A motion sensor has to hang under a horizontal flange at a rover's nose, looking forward. Only 20 a year are needed.

Zero is the flange's underside, in the plane of the sensor board's back. The board is 27 wide, 18 high and 1.6 thick. Its centre is 11 mm down, with M2 holes 11 mm to each side of it. On its back are a chip, 10 wide, from 11.5 to 16.5 mm down, and a pin header, 7.6 wide, from 5.8 to 8.2 mm down, whose pins run 6 mm aft.

The flange offers two M2 screws, 4.9 mm aft of zero and 6 mm to each side of the middle. The sensor's 17 mm barrel looks through a 17.5 mm hole, so it has to hang true. It weighs 4 g. Indoor use.

The job is to turn a horizontal seat into a vertical one, at a right angle that keeps the barrel inside 0.25 mm of play. One bend in 1 mm aluminium 5052 does it. The blank is laser-cut, so all holes come from one cut and no tool is needed.

The bracket is 27 wide, like the board. Its leg hangs 15 mm. A solid leg would press on the chip and the pins, so a 15 mm wide window, open at the bottom, starts 5 mm down. Two legs of 6 mm remain, one behind each of the board's screws.

The foot is 11 mm deep. Its holes, 4.9 mm from the leg's face, leave an M2 nut about 0.6 mm clear of the inside bend, which has a 1 mm radius. The 2.4 mm holes let the barrel be centred before tightening. At 4 g, strength decides nothing.

CAD program (OpenSCAD, mm):

```openscad
// Motion bracket, drawn upside down: from the brief's zero, +z is down and +y is aft.

$fn = 96;
eps = 0.01;

CLEAR_2 = 2.4;  // clearance hole
PCB = 1.6;
ANGLE_WALL = 2;
EYE_DROP = 13;
PIR_SETBACK = 14.5;  // front of its board, behind the front of the wall that the barrel looks through
PIR_EAR = 11;
PIR_SCREW_X = 6;
PIR_SCREW_BACK = 21;
BRACKET_T = 1;
BRACKET_R = 1;
PIR_BRACKET = [27, 15, 11];  // width, leg, foot
PIR_WINDOW = [15, 5];  // the gap between its two legs: width, and where it starts

// An L with a concentric bend
module section(leg, foot) {
    c = BRACKET_R + BRACKET_T;
    step = 360 / $fn;
    polygon(concat(
        [[foot, 0], [foot, BRACKET_T]],
        [for (a = [270 : -step : 180]) [c + BRACKET_R * cos(a), c + BRACKET_R * sin(a)]],
        [[BRACKET_T, leg], [0, leg]],
        [for (a = [180 : step : 270]) [c + c * cos(a), c + c * sin(a)]]
    ));
}

// The foot lies on z = 0 and runs to +y; the leg stands up from y = 0.
module bent_bracket(width, leg, foot, leg_holes, foot_holes, window) {
    difference() {
        rotate([90, 0, 90])
            linear_extrude(width, center = true)
                section(leg, foot);

        translate([0, BRACKET_T + eps, 0])
            rotate([90, 0, 0])
                linear_extrude(BRACKET_T + 2 * eps) {
                    for (p = leg_holes)
                        translate(p) circle(d = CLEAR_2);
                    translate([-window[0] / 2, window[1]])
                        offset(r = 1) offset(delta = -1)
                            square([window[0], leg]);
                }

        for (p = foot_holes)
            translate([p[0], p[1], -eps])
                cylinder(d = CLEAR_2, h = BRACKET_T + 2 * eps);
    }
}

PIR_LEG_HOLES = [for (s = [1, -1]) [s * PIR_EAR, EYE_DROP - ANGLE_WALL]];
PIR_FOOT_HOLES = [for (s = [1, -1]) [s * PIR_SCREW_X, PIR_SCREW_BACK - PIR_SETBACK - PCB]];

bent_bracket(PIR_BRACKET[0], PIR_BRACKET[1], PIR_BRACKET[2],
             PIR_LEG_HOLES, PIR_FOOT_HOLES, PIR_WINDOW);
```
